Needed: 500,000 a year of the upper piece of a clamp that holds two neighbouring solar modules to a roof rail. One central M8 screw pulls it down onto both frames.

Measured from the screw's axis and the frames' top faces:

- Frame walls start 9 mm out on each side, are 2 mm thick, and have top corners rounded to 0.3 mm or more. The gap between them is free for 30 mm down.
- Lap at least 8 mm onto each frame, over at least 35 mm of its length.
- Nothing, screw head included, more than 5 mm above the frames.
- Screw head: 13 mm across, 8 mm high. Under it, a spring washer 12.7 mm outside, 8.1 mm inside, 2 mm thick when flat.
- Clamp force 12.5 kN, shared by the frame walls 10 mm out. Wind adds 3 kN, shared at the middle of the laps.
- The piece must not turn with the screw.
- Outdoors for 25 years, -40 to 85 °C.

Bending where the flanges leave the stem settles this piece. With a 17 mm stem, the clamp force acts 1.5 mm from the root and the wind, at mid-lap, 6 mm. Over 40 mm of length, a 4 mm flange sees 88 + 84 = 172 MPa; 3 mm would see 306. Extruded 6061-T6 yields at about 240 MPa, and a T is one constant section, so bar is anodised, sawn and drilled.

The stem has 0.5 mm of play on each side, so the frames stop it turning. At 40 mm wide, the cap laps each frame by 11 mm. The 0.8 mm root radius clears the frame corners while the cap is central.

A 14 mm counterbore, 11 mm deep, sinks the head 1 mm below the top, which itself stands 4 mm above the frames. It leaves 1.5 mm of stem wall on each side and a 7 mm floor. The 8.5 mm hole is kept close to give the narrow washer its seat.

The part in OpenSCAD (millimetres):

```openscad
// Cap. Extruded along x, with the stem's underside on z = 0.

$fn = 96;

DIE_R = 0.4;  // least corner radius of the extrusion
HEAD_H = 8;
WASHER_T = 2;  // spring washer pressed flat; it stands 4 high until tightened
CAP_L = 40;
CAP_W = 40;  // laps 11 over each module frame
CAP_H = 18;
STEM_W = 17;
FLANGE_T = 4;
STEM_H = CAP_H - FLANGE_T;
BEVEL_W = 3.5;
BEVEL_ANGLE = 35;
NOSE_R = 0.9;
ROOT_R = 0.8;  // clears the rounded corner of a frame that stands 0.5 off the stem
CLEARANCE_D = 8.5;  // close, to give the narrow washer its full seat
COUNTERBORE_D = 14;  // takes the ISO 4762 M8 head and leaves 1.5 of wall under each flange root
HEAD_SUNK = 1;
COUNTERBORE_DEPTH = HEAD_SUNK + HEAD_H + WASHER_T;
MOUTH_CHAMFER = 0.8;

eps = 0.01;
nose = CAP_H - BEVEL_W * tan(BEVEL_ANGLE);

// Rounds the outer corners of a profile.
module rounded(r) {
    offset(r = r) offset(delta = -r) children();
}

module flange_section() {
    rounded(NOSE_R)
        polygon([
            [-CAP_W / 2, STEM_H], [CAP_W / 2, STEM_H],
            [CAP_W / 2, nose], [CAP_W / 2 - BEVEL_W, CAP_H],
            [-CAP_W / 2 + BEVEL_W, CAP_H], [-CAP_W / 2, nose]
        ]);
}

module stem_section() {
    // runs on into the flange, which hides its upper corners
    rounded(DIE_R)
        translate([-STEM_W / 2, 0])
            square([STEM_W, STEM_H + FLANGE_T / 2]);
}

module section() {
    // fills the inner corners between stem and flange
    offset(r = -ROOT_R) offset(delta = ROOT_R) {
        flange_section();
        stem_section();
    }
}

module screw_hole() {
    translate([0, 0, -eps])
        cylinder(d = CLEARANCE_D, h = CAP_H + 2 * eps);
    translate([0, 0, CAP_H - COUNTERBORE_DEPTH])
        cylinder(d = COUNTERBORE_D, h = COUNTERBORE_DEPTH + eps);
    translate([0, 0, CAP_H - MOUTH_CHAMFER])
        cylinder(r1 = COUNTERBORE_D / 2,
                 r2 = COUNTERBORE_D / 2 + MOUTH_CHAMFER + eps,
                 h = MOUTH_CHAMFER + eps);
}

module cap() {
    difference() {
        rotate([90, 0, 90])
            linear_extrude(CAP_L, center = true)
                section();
        screw_hole();
    }
}

cap();
```
